High in the nose of a pool robot, this part gives at least 3 N of lift, most of it on the right, where a 0.5 kg gear motor lies. Positions are from the middle between two posts, heights from the floor. The posts stand 62 mm to each side and taper from 15.5 mm across at 138 mm to 14.8 at 172. A cable anchor sleeves over the left post from 158 mm up; a shell's boss meets the right post's top at 183. A servo already stands 5 mm behind the middle, from 13 mm left to 30 mm right, and the part must pass it from above. Its bracket starts 23 mm behind; its 3 mm lead leaves on the left, 186 mm up, and runs back to a plug. A jet outlet on the right starts 80 mm behind, 182 mm up. Below, housing clips reach 134 mm and a rib 71 mm to the right reaches 142. Ribs 46 mm to each side slope up rearward, and reach 138 mm at 22 mm behind. The shell's roof is 199 mm up over the posts and rises rearward. Pool water to 5 m deep; 100,000 a year.

Lift needs volume, and the free room is an odd shape, so the block is foamed in a closed mould with closed cells that take up no water. A bar 34 mm high joins the two posts, and a lobe up to 67 mm high fills the space on the right, over the gear motor's side. Together they displace about 0.4 litre, which is 4 N before the foam's own weight. At 5 m the water's extra 0.5 bar would squeeze a soft foam to about two thirds, and leave only 2.6 N. So the foam must be a stiff one, such as expanded polypropylene of 60 g per litre: it weighs 0.24 N, and if it shrinks by no more than 15% at 5 m, 3.1 N is left.

The post holes are 14.4 mm at the mouth, about 1 mm under the posts, so the foam grips them. On the left the top is stepped down to 158 mm, where the cable anchor sits on it and keeps it from rising.

The notch for the servo runs through the whole height, with at least 2 mm to the case, because the block is lowered past it. The servo's lead must be folded back along the case meanwhile, and then lies over the bar. As drawn, the notch leaves only 3 mm beside the lead's sleeve, so the 3 mm lead would be kinked or caught. The notch must reach 26 mm to the left instead of 16, so that the lead can turn in a bend of 10 mm radius and pass beside the bracket. That takes 6 cm³ of foam, or 0.05 N at 5 m, and still leaves just over 3 N. The lobe's foot just meets the sloping end of the rib 46 mm to the right, where foam may touch. A step at 180 mm clears the jet outlet, and a pocket over the right post leaves room for the shell's boss.

CAD program (build123d, mm):

```python
"""Float. Closed-cell block high in the nose, which rights the robot; its lobe carries the gear motor's side, its steps pass servo, jet pipe and anchor.
The middle between the posts is at x = -164, y = 0; +x is behind, +y is right, and z = 0 is the floor."""

from functools import cache
from math import copysign, cos, pi, radians, sin, tan
from build123d import *

DRAFT = 1
SEAT_DRAFT = 0.6
WIDEST_X, SWEEP = 10, (-8, -113)  # where a ring's sweep toward the nose begins and ends along x; the rings of NOSE have none
CREST = (-143, 296)
WAIST = (-15, 222)
NOSE = (((70, 0, -205, 205, 185, 3.6, 3), (110, 0, -202, 205, 183, 3.6, 3), (150, 0, -192, 205, 178, 3.7, 3),
         (190, 0, -178, 205, 168, 3.8, 3), (225, 0, -161, 205, 157, 3.8, 3), (275, 0, -132, 205, 138, 3.8, 3)),)
BROW, RIDGE_X = (-175, 196), -72
NOSE_SCREW = (-164, 62, 183)
FLOAT_Z, FLOAT_LOBE = (138, 172, 205), (-76, 72.5, 126)
ANCHOR_LOW = 158
SERVO_X = (-159, -123)
SERVO_Y = (-10, 30)


def spot(u, v, w, axis):
    return Vector({"z": (u, v, w), "y": (u, w, v), "x": (w, u, v)}[axis])


def rect(u0, u1, v0, v1, r=0):
    return [(u0, v0, r), (u1, v0, r), (u1, v1, r), (u0, v1, r)]


def corners(sketch):
    """Each corner with its radius and the directions to its two neighbours."""
    at = [Vector(p[0], p[1]) for p in sketch]
    return [(p, sketch[k][2] if len(sketch[k]) > 2 else 0, (at[k - 1] - p).normalized(), (at[(k + 1) % len(at)] - p).normalized())
            for k, p in enumerate(at)]


def grown(sketch, by):
    """The sketch offset outward (inward if negative)."""
    hand = copysign(1, sum(a[0] * b[1] - a[1] * b[0] for a, b in zip(sketch, [*sketch[1:], sketch[0]])))
    out = []
    for p, r, back, on in corners(sketch):
        n1, n2 = Vector(-back.Y, back.X) * hand, Vector(on.Y, -on.X) * hand
        q = p + (n1 + n2) * (by / (1 + n1.dot(n2)))
        out.append((q.X, q.Y, r and max(r + by * copysign(1, hand * on.cross(back).Z), 0.2)))
    return out


def outline(sketch, w=0, axis="z"):
    """The sketch as a closed wire of lines and arcs at level w."""
    ends, edges = [], []
    for p, r, back, on in corners(sketch):
        half = radians(back.get_angle(on)) / 2
        arc = (p + back * (r / tan(half)), p + (back + on).normalized() * (r / sin(half) - r), p + on * (r / tan(half))) if r else (p,)
        ends.append([spot(q.X, q.Y, w, axis) for q in arc])
    for arc, following in zip(ends, [*ends[1:], ends[0]]):
        if len(arc) > 1:
            edges.append(Edge.make_three_point_arc(*arc))
        if (following[0] - arc[-1]).length > 1e-6:
            edges.append(Edge.make_line(arc[-1], following[0]))
    return Wire(edges)


def stack(levels, axis="z"):
    """A ruled loft through (sketch, level) pairs."""
    return Solid.make_loft([outline(sketch, w, axis) for sketch, w in levels], ruled=True)


def pad(sketch, a, b, draft=0, axis="z"):
    """The sketch extruded from level a, where it has its size, to level b; draft narrows it on the way."""
    if draft:
        return stack([(sketch, a), (grown(sketch, -abs(b - a) * tan(radians(draft))), b)], axis)
    return Solid.extrude(Face(outline(sketch, a, axis)), spot(0, 0, b - a, axis))


def turned(sketch, centre=(0, 0), axis="z"):
    """A sketch of (radius, level) revolved about the axis through centre."""
    plane = Plane(spot(*centre, 0, axis), x_dir=spot(cos(1), sin(1), 0, axis), z_dir=spot(cos(1), sin(1), 0, axis).cross(spot(0, 0, 1, axis)))
    return Solid.revolve(plane * Face(outline(sketch)), 360, Axis(spot(*centre, 0, axis), spot(0, 0, 1, axis)))


def peg(d, centre, a, b, draft=0, axis="z"):
    """A round post or hole of diameter d at level a; draft narrows it toward b."""
    return turned([(0, a), (d / 2, a), (d / 2 - abs(b - a) * tan(radians(draft)), b), (0, b)], centre, axis)


def cut(*shapes):
    add(list(shapes), mode=Mode.SUBTRACT)


def ring(z, slope, front, rear, half, n_front, n_rear, rise=0, tuck=0):
    """A plan section of a cover on the plane z + slope * x. n: 2 is an ellipse, 4 nearly square. Toward the nose it sweeps up by rise and in by tuck."""
    points, steps = [], 40 if rise else 20
    for k in range(steps + 1):
        t = pi * k / steps
        reach, n = (WIDEST_X - front, n_front) if k < steps / 2 else (rear - WIDEST_X, n_rear)
        r = (abs(cos(t)) ** n + abs(sin(t)) ** n) ** (-1 / n)
        along = min(max((WIDEST_X - reach * r * cos(t) - SWEEP[0]) / (SWEEP[1] - SWEEP[0]), 0), 1)
        swept = along ** 2 * (3 - 2 * along)
        x = WIDEST_X - (reach - tuck * swept) * r * cos(t)
        points.append(Vector(x, (half - tuck * swept) * r * sin(t) * (0 < k < steps), z + slope * x + rise * swept))
    way = Vector(0, points[1].Y * steps / 20, 0)
    side = Edge.make_spline(points, [way, -way], parameters=[20 * k / steps for k in range(steps + 1)], scale=False)
    return Wire([side, side.mirror(Plane.XZ)])


def sewn(*sheets):
    """The solid that these faces and shells enclose."""
    return Solid(Shell([face for sheet in sheets for face in sheet.faces()]))


@cache
def skin(runs, inset=0.0, drop=0.0):
    """A solid lofted through runs of rings, with a crease where two runs meet; inset and drop give the room inside a wall."""
    rings = [[ring(z - drop, s, f + inset, r - inset, h - inset, *more) for z, s, f, r, h, *more in run] for run in runs]
    return sewn(Face(rings[0][0]), *(Shell.make_loft(run) for run in rings), Face(rings[-1][-1]))


def height(line, x):
    """The height of a polyline at x."""
    a, b = next(((a, b) for a, b in zip(line, line[1:]) if x <= b[0]), line[-2:])
    return a[1] + (b[1] - a[1]) * (x - a[0]) / (b[0] - a[0])


def raised(line, by):
    return [(p[0], p[1] + by, *p[2:]) for p in line]


def across(sketch, half=200):
    """A side view, extruded through the whole width."""
    return pad(sketch, -half, half, axis="y")


def under(line, by=0, half=200):
    """All that lies under a line of the side view."""
    return across([*raised(line, by), (line[-1][0], -40), (line[0][0], -40)], half)


def left_and_right(places):
    return [(p[0], way * p[1], *p[2:]) for p in places for way in (1, -1)]


RIDGE = (RIDGE_X, height((CREST, WAIST), RIDGE_X))
SHELF_LINE = ((-215, height((BROW, RIDGE), -215)), RIDGE)

(x, y, _), (low, middle, top), (rear, inner, outer) = NOSE_SCREW, FLOAT_Z, FLOAT_LOBE
front, back = x - 13, x + 22
lobe = [(front, y - 20), (back, y - 20), (back, inner), (rear, inner, 8), (rear, outer, 8), (back, outer, 8), (front, outer - 35, 8)]
with BuildPart() as block:
    add(pad(lobe, low, top, DRAFT) & skin(NOSE, 6, 4) & under(SHELF_LINE, -6))
    add(pad(rect(front + 1, back - 1, -y - 15, y, 9), low, middle, DRAFT))
    cut(pad(rect(SERVO_X[0] - 2, back, SERVO_Y[0] - 6, SERVO_Y[1] + 3, 3), low, top, -DRAFT))
    cut(pad(rect(rear - 11, 0, inner - 5, outer + 5), middle + 8, top, -DRAFT), pad(rect(front - 5, 0, -y - 20, 12 - y), ANCHOR_LOW, top, -DRAFT))
    cut(pad(rect(front - 5, x + 9, y - 9, y + 9, 4), middle, top, -DRAFT),
        *(peg(14.4, at, low, middle, SEAT_DRAFT) for at in left_and_right([(x, y)])))

result = block.part
```
